We need the half of a car charging connector's handle that anchors the lead and faces away from view; the other half meets it on the plane through the axes of nose and lead. From the nose's rim, the nose's shoulder lies at 38.5 mm and a 57.6 mm retaining rim at 42.9 mm, with a 53.4 mm stub between them, flat at 19.7 mm on the side away from the fingers, that wears a 2 mm sealing cord. The 16 mm lead leaves 211 mm back and 43 mm toward the fingers, at 41.6° to the nose, through a rubber boot with a 23 mm neck 3.2 mm long. A clamp bar with holes 23 mm apart and an arch 6 mm above its ears' seats must press the jacket in 1.6 mm, and a 1.8 x 5 mm cap strap with a 6 mm cross head enters at 70 mm on the fingers' side. It takes 100 N of push or lead pull, in rain at -25 to +40 °C; 20,000 a year.

A hollow shell in PC-ABS V0, parted on the flat joint, needs no slides: the openings for nose, boot and strap are all cut by the parting. Side walls are 2.5 mm, and four finger hollows shape the grip.

The front wall carries push and pull to the nose, so it is 4 mm thick, in the 4.4 mm between shoulder and rim. It leans 0.6° for draft. A rebate leaves the sealing cord 1.56 mm, a 22% squeeze. At the tail a 22 mm hole grips the boot's neck.

Two bosses and a saddle rib hold the lead. Their tops stand 8 - 1.6 - 6 = 0.4 mm above the lead's axis, which gives the clamp its bite.

Seven screws close the handle from this side. Their heads sit in deep wells, 4 mm from the joint, so 13 mm screws reach 9 mm into the other half. A lip 1.2 mm high along the side walls locates the halves, which are bedded in sealant. The strap's slot lets rain in, so its head has a walled pocket.

CAD program (CadQuery, mm):

```python
"""Handle bottom."""

import math
import cadquery as cq

DRAFT = 0.7  # of bores, bosses and ribs
VEHICLE_D = 16
PILOT, CLEAR, BOSS_D = 2.35, 3.2, 6.2  # for 2.9 thread-forming screws
CLAMP_W = 7
CLAMP_PITCH = 23
CLAMP_ARCH = 6
CLAMP_BITE = 1.6
WELL_D = 51.8
WELL_FLAT = 18.9
SHOULDER_Z = 38.5
SPIGOT = 0.8
NOSE_SEAT = 1.55
NOSE_SEAT_L = 2.4
HANDLE_X, FRONT_WALL, TAIL_WALL = SHOULDER_Z + 0.05, 4, 3  # end walls
HANDLE_WALL, SPINE_X, SPINE_Y, SPINE_R = 2.5, 78, -7, 200
HEAD_ROWS = [(37, 0, 30.5, 33, 33), (50, 0, 30.5, 33, 33), (63, 0, 30.5, 33, 33), (76, 0, 30, 32, 32), (89, -2.5, 27.5, 26, 27)]  # x, y, back, belly, height
GRIP_START, GRIP_STEP, TAIL = 7, 3.9, 41.6  # degrees along the spine: first row, row to row, end face
GRIP_ROWS = [(22, 16, 21), (19, 22.5, 18), (18, 14, 16.5), (17.5, 20, 16), (17.5, 13, 16), (17.5, 20, 16.5), (17.5, 14.5, 17), (18.5, 22.5, 19), (19, 22.5, 19.5),
             (16.5, 17, 17)]  # back, belly, height: the belly's waves are the finger scallops
SADDLE, HANDLE_SEAT = 38, 4  # place of the cable clamp on the spine; distance of the screws' heads from the parting
BOOT_NECK = 22
TETHER_T = 1.8
TETHER_W = 5
TETHER_X = 70
ABOVE = cq.Workplane("XY").box(600, 600, 600, centered=(True, True, False))  # everything over the parting


def lean(height, angle=DRAFT):
    return abs(height) * math.tan(math.radians(angle))


def turned(*points):
    """A solid of revolution about z, from (diameter, z) points."""
    profile = cq.Workplane("XZ").polyline([(d / 2, z) for d, z in points]).close()
    return profile.revolve(360, (0, 0, 0), (0, 1, 0)).val()


def post(d, tip, root):
    """A drafted boss or core pin: d across at z = tip, wider at z = root."""
    return turned((0, tip), (d, tip), (d + 2 * lean(root - tip), root), (0, root))


def clamp_seat(d):
    """Height of the clamp bar's ears over the axis of a lead d across."""
    return d / 2 - CLAMP_BITE - CLAMP_ARCH


def cradle(d, depth):
    """Two bosses and a saddle rib for a lead that runs along x through the origin."""
    top = clamp_seat(d)
    spread = 2 * lean(depth, 0.5)
    part = (
        cq.Workplane("XY", origin=(0, 0, top))
        .rect(1.8, CLAMP_PITCH)
        .workplane(offset=-depth)
        .rect(1.8 + spread, CLAMP_PITCH + spread)
        .loft()
        .cut(cq.Workplane("YZ").circle(d / 2 + 0.1).extrude(CLAMP_W / 2, both=True))
    )
    ears = [cq.Location((0, y, 0)) for y in (-CLAMP_PITCH / 2, CLAMP_PITCH / 2)]
    for ear in ears:
        part = part.union(post(BOSS_D, top, top - depth).moved(ear))
    for ear in ears:
        part = part.cut(post(PILOT, top - 10, top).moved(ear))
    return part


def flatted(grow):
    """The outline of the well inside the nose, round with one flat, grown by so much."""
    return (
        cq.Sketch()
        .circle(WELL_D / 2 + grow)
        .push([(0, WELL_FLAT + grow + WELL_D / 2)])
        .rect(2 * WELL_D, WELL_D, mode="s")
        .reset()
        .vertices(">Y")
        .fillet(3 + grow)
    )


def flatted_prism(grow, x, to):
    """That outline drawn along the handle from x to another place."""
    plane = cq.Plane(origin=(x, 0, 0), xDir=(0, 0, 1), normal=(1, 0, 0))
    return cq.Workplane(plane).placeSketch(flatted(grow)).extrude(to - x)


def spine(angle):
    """Frame on the grip's centre line: x toward the tail, y toward the belly."""
    return cq.Location((SPINE_X, SPINE_Y + SPINE_R, 0), (0, 0, 1), angle) * cq.Location((0, -SPINE_R, 0))


HANDLE_SCREWS = [cq.Location((60, -24.5, 0)), cq.Location((60, 26, 0)),
                 *(spine(a) * cq.Location((0, y, 0)) for a, y in ((9, -14), (11, 14.5), (26.5, 13), (35, 15), (35, -13)))]


def halved(rows):
    """The rows, with one more on the smooth curve between each two."""
    beyond = lambda end, inner: [2 * a - b for a, b in zip(end, inner)]
    padded, out = [beyond(*rows[:2]), *rows, beyond(rows[-1], rows[-2])], []
    for k, row in enumerate(rows[:-1]):
        out += [row, [(9 * (b + c) - a - d) / 16 for a, b, c, d in zip(*padded[k:k + 4])]]
    return out + rows[-1:]


def lofted(rings):
    return cq.Solid.makeLoft([
        cq.Wire.assembleEdges([cq.Edge.makeSpline(ring, periodic=True, parameters=list(range(len(ring) + 1)))])
        for ring in rings
    ])


def oval(x, y, angle, back, belly, height):
    """Points around one section of the handle."""
    a = math.radians(angle)
    ring = []
    for k in range(12):
        t = math.radians(30 * k - 90)
        reach = (belly if math.cos(t) > 0 else back) * math.cos(t)
        ring.append(cq.Vector(x - reach * math.sin(a), y + reach * math.cos(a), height * math.sin(t)))
    return ring


def handle_body(inset):
    """One side of the handle, lofted through oval sections, less inset square to its skin."""
    rows = [(x, y, 0, *rest) for x, y, *rest in HEAD_ROWS]
    for k, rest in enumerate(GRIP_ROWS):
        angle = GRIP_START + k * GRIP_STEP
        x, y, _ = spine(angle).toTuple()[0]
        rows.append((x, y, angle, *rest))
    rings = [oval(*row) for row in halved(rows)]
    skin = max(lofted(rings).Faces(), key=lambda face: face.Area())
    normals = [[skin.normalAt(point).normalized() for point in ring] for ring in rings]
    for k in (0, -1):  # the end sections stay flat
        a = math.radians(rows[k][2])
        axis = cq.Vector(math.cos(a), math.sin(a), 0)
        normals[k] = [(n - axis * n.dot(axis)) * (1 / (1 - n.dot(axis) ** 2)) for n in normals[k]]
    body = lofted([[point - n * inset for point, n in zip(*pair)] for pair in zip(rings, normals)])
    return cq.Workplane(obj=body).intersect(ABOVE)


def handle_end(tail, inset=0):
    """All that lies on the handle's side of the drafted plane of an end face."""
    place = spine(TAIL) * cq.Location((0, 0, 0), (0, 0, 1), 180) if tail else cq.Location((HANDLE_X, 0, 0))
    side = cq.Workplane("XY").box(600, 600, 600, centered=(False, True, True)).val()
    return side.moved(place * cq.Location((inset, 0, 0), (0, 1, 0), 0.6))


def handle_lap(outer, inner, height):
    """The lip of the half: a strip of the parting between two insets."""

    def parting(inset):
        face = handle_body(inset).faces("<Z").val()
        return cq.Workplane(obj=cq.Solid.extrudeLinear(face, cq.Vector(0, 0, height)))

    return (
        parting(outer)
        .cut(parting(inner))
        .intersect(handle_end(False, FRONT_WALL + 0.8 - height / 4))
        .intersect(handle_end(True, TAIL_WALL + 0.8 - height / 4))
    )


def tether_slot():
    return cq.Workplane("XY", origin=(TETHER_X, HEAD_ROWS[2][3], 0)).box(TETHER_T + 0.1, 7, TETHER_W + 0.8)


def tether_pocket():
    """Walls the tether's cross head off from the contacts' room."""
    spread = 2 * lean(20)
    pocket = cq.Workplane("XY", origin=(TETHER_X, HEAD_ROWS[2][3], 0)).rect(7.2, 2 * 5.9).extrude(20, taper=DRAFT)
    return (
        cq.Workplane("XY", origin=(TETHER_X - 1.5, HEAD_ROWS[2][3], 0))
        .rect(13.5, 2 * 7.6)
        .workplane(offset=20)
        .rect(13.5 + spread, 2 * 7.6 + spread)
        .loft()
        .cut(pocket)
    )


def handle_shell():
    """The lower half, z up from the parting. It is mirrored into its place."""
    saddle = cq.Workplane(obj=cradle(VEHICLE_D, 22).val().moved(spine(SADDLE) * cq.Location((0, 0, 0), (1, 0, 0), 180)))

    room = handle_body(HANDLE_WALL).intersect(handle_end(False, FRONT_WALL)).intersect(handle_end(True, TAIL_WALL))
    for place in HANDLE_SCREWS:
        room = room.cut(post(9, 0, 30).moved(place))
    room = room.cut(tether_pocket()).cut(saddle)

    shell = handle_body(0).intersect(handle_end(False)).intersect(handle_end(True)).cut(room)
    shell = shell.union(saddle.cut(ABOVE))  # the top of the cradle stands proud of the parting, here at z < 0
    shell = shell.union(handle_lap(1.35, HANDLE_WALL - 0.15, -1.2))
    for grow, depth in ((0.15, FRONT_WALL + 0.6), (NOSE_SEAT, NOSE_SEAT_L)):  # opening for the nose, and rebate for its gasket
        shell = shell.cut(flatted_prism(SPIGOT + grow, HANDLE_X - 1, HANDLE_X + depth))
    shell = shell.cut(cq.Workplane("YZ").circle(BOOT_NECK / 2).extrude(3.5, both=True).val().moved(spine(TAIL)))
    shell = shell.cut(tether_slot())
    for place in HANDLE_SCREWS:
        shell = shell.cut(post(5.9, HANDLE_SEAT, 35).moved(place))
        shell = shell.cut(post(CLEAR, HANDLE_SEAT, 0).moved(place))
    return shell


result = handle_shell().mirror("XY")
```
